Two lengths of a vehicle's propeller shaft meet end to end and have to turn as one. Both are 25 mm in diameter and stop 1 mm short of the meeting plane; each has an 8 mm cross hole 18 mm from that plane. The joint passes 310 N m in steady work and 460 N m at peak, under the floor, in mud and spray. It must come apart for service, and 200 are needed each year.

A plain sleeve, pinned to both shafts, does this with one simple piece. It is turned from S355, bored to 25.05 mm so that it slides on by hand, and zinc plated against the wet.

The pins decide the wall. With 40 mm outside, the wall is 7.5 mm. At 460 N m each side of a pin presses on it with 460 / 0.0325 = 14 kN, over 7.5 x 8 = 60 mm2: about 235 MPa, below the steel's 335 in bar this thick. The tube's own torsion is only some 43 MPa away from the holes.

The two 8 mm cross holes lie 18 mm each side of the middle. A 70 mm length leaves 13 mm of metal between each hole and the end. The ends are chamfered 0.5 mm for assembly. Driving out a pin frees a shaft.

The part in CadQuery (millimetres):

```python
"""Sleeve coupling."""

import cadquery as cq

SHAFT_D = 25
SLIP = 0.05

# both ends have lead-in chamfers
sleeve = (
    cq.Workplane("XY")
    .circle(40 / 2)
    .circle((SHAFT_D + SLIP) / 2)
    .extrude(35, both=True)
    .faces("<Z or >Z")
    .edges()
    .chamfer(0.5)
)

# holes along x through a round piece, for spring pins
pin_holes = (
    cq.Workplane("YZ")
    .pushPoints([(0, -18), (0, 18)])
    .circle(8 / 2)
    .extrude(120, both=True)
)

result = sleeve.cut(pin_holes)
```
